The operator of a desktop robot taps a touch panel that stands on the bench beside it. This stand holds the panel.

- Panel face: 160 × 122 mm, weight 0.58 kg.
- The panel's rear body is 129 × 91 mm and reaches 24 mm behind the mounting face; its cable leaves from the back.
- Four M3 threads in the panel's back, on a 144 × 106 mm rectangle centred on the rear body, take screws from behind.
- Tilt between 25° and 40° from level, for an operator who stands or sits.
- A press at the panel's centre must not tip the stand. It normally stands loose, but some users will want to screw it down.
- Dry indoor bench, wiped with mild cleaner.
- 12 a year; no special tools.

I make the stand from one blank of 1.5 mm DC01. The sloping face stays flat, and apron, two sides and two feet are bent from it. That needs no welding, and the open back lets the cable out and a screwdriver in. Powder coat stands up to wiping.

The face is 200 mm wide and tilts 32°, above a 25 mm apron. The panel's centre sits 120 mm up the slope, so its 24 mm deep body stays well off the bench. A press there, square to the face, meets the bench 157 mm from the front. The feet reach to 165 mm, so the stand does not tip. A press near the top edge falls behind them, and only the weight resists it.

The cut-out is 130 × 92 mm, with 3.4 mm holes for the panel's screws. The feet stand out 16 mm on each side and have four 4.5 mm holes for users who fix it down. The apron has a notch 80 mm wide at the bottom.

The model, in CadQuery:

```python
"""Panel stand."""

import math
import cadquery as cq

CLEAR = {3: 3.4, 4: 4.5, 5: 5.5, 6: 6.6}
SHEET_T, BEND_R = 1.5, 1.5
STAND_W = 200
STAND_DEEP = 165
STAND_APRON = 25
STAND_SLOPE = 32
STAND_FOOT = 16
STAND_NOTCH, STAND_FOOT_HOLES, STAND_FOOT_HOLE_AT = (80, 15), (14, 155), 10
STAND_SIN, STAND_COS = math.sin(math.radians(STAND_SLOPE)), math.cos(math.radians(STAND_SLOPE))
STAND_BEND = BEND_R + SHEET_T
STAND_RUN = (2.5, (STAND_DEEP - STAND_BEND * STAND_SIN) / STAND_COS)  # the side bends, up the slope
PANEL_AT = 120
PANEL_CUT = (130, 92)
PANEL_HOLES = (144, 106)


def bent_strip(workplane, points):
    """The edge of a bent sheet, along its middle line."""
    start, corner, end = (cq.Vector(*point, 0) for point in points)
    u, v = (start - corner).normalized(), (end - corner).normalized()
    inward = (u + v).normalized()
    center = corner + inward * ((BEND_R + SHEET_T / 2) / inward.cross(u).Length)
    reach = (center - corner).dot(u)
    out_1 = (corner + u * reach - center).normalized()
    out_2 = (corner + v * reach - center).normalized()
    outline = [
        start + out_1 * (SHEET_T / 2),
        center + out_1 * STAND_BEND,
        center - inward * STAND_BEND,
        center + out_2 * STAND_BEND,
        end + out_2 * (SHEET_T / 2),
        end - out_2 * (SHEET_T / 2),
        center + out_2 * BEND_R,
        center - inward * BEND_R,
        center + out_1 * BEND_R,
        start - out_1 * (SHEET_T / 2),
    ]
    p = [(point.x, point.y) for point in outline]
    return (
        workplane.moveTo(*p[0])
        .lineTo(*p[1])
        .threePointArc(p[2], p[3])
        .lineTo(*p[4])
        .lineTo(*p[5])
        .lineTo(*p[6])
        .threePointArc(p[7], p[8])
        .lineTo(*p[9])
        .close()
    )


def on_slope(run, depth):
    return (run * STAND_COS + depth * STAND_SIN, STAND_APRON + run * STAND_SIN - depth * STAND_COS)


half, mid = STAND_W / 2, SHEET_T / 2
(front, low), (back, high) = (on_slope(run, STAND_BEND) for run in STAND_RUN)
knee = mid * math.tan(math.radians(45 - STAND_SLOPE / 2))

# apron and sloping face
stand = bent_strip(
    cq.Workplane("YZ"), [(mid, 0), on_slope(knee, mid), on_slope(STAND_RUN[1], mid)]
).extrude(half - STAND_BEND, both=True)

# sides, each with its bend to the face and its foot
across_slope = cq.Plane(
    origin=(0, *on_slope(STAND_RUN[0], 0)), xDir=(1, 0, 0), normal=(0, -STAND_COS, -STAND_SIN)
)
for side in (1, -1):
    x = side * (half - mid)
    bend = bent_strip(
        cq.Workplane(across_slope),
        [(side * (half - 2 * STAND_BEND), -mid), (x, -mid), (x, -2 * STAND_BEND)],
    ).extrude(-(STAND_RUN[1] - STAND_RUN[0]))
    web = (
        cq.Workplane("YZ", origin=(x, 0, 0))
        .polyline([(front, STAND_BEND), (back, STAND_BEND), (back, high), (front, low)])
        .close()
        .extrude(mid, both=True)
    )
    foot = bent_strip(
        cq.Workplane("XZ", origin=(0, front, 0)),
        [(x, 2 * STAND_BEND), (x, mid), (side * (half + STAND_FOOT), mid)],
    ).extrude(-(back - front))
    stand = stand.union(bend).union(web).union(foot)

# square off the back
stand = stand.cut(
    cq.Workplane("XY", origin=(0, back, 0))
    .box(2 * STAND_W, STAND_BEND * 2, high, centered=(True, False, False))
)

# notch in the apron
stand = stand.cut(cq.Workplane("XZ").slot2D(STAND_NOTCH[0], 2 * STAND_NOTCH[1]).extrude(-SHEET_T))

# foot holes
stand = stand.cut(
    cq.Workplane("XY")
    .pushPoints([(side * (half + STAND_FOOT_HOLE_AT), y) for side in (1, -1) for y in STAND_FOOT_HOLES])
    .circle(CLEAR[4] / 2)
    .extrude(STAND_BEND, both=True)
)

# panel opening and its screw holes
panel = cq.Plane(
    origin=(0, *on_slope(PANEL_AT, 0)), xDir=(1, 0, 0), normal=(0, -STAND_SIN, STAND_COS)
)
opening = cq.Sketch().rect(*PANEL_CUT).vertices().fillet(2).reset()
stand = stand.cut(cq.Workplane(panel).placeSketch(opening).extrude(-SHEET_T))
stand = stand.cut(
    cq.Workplane(panel).rarray(*PANEL_HOLES, 2, 2).circle(CLEAR[3] / 2).extrude(-SHEET_T)
)

result = stand
```
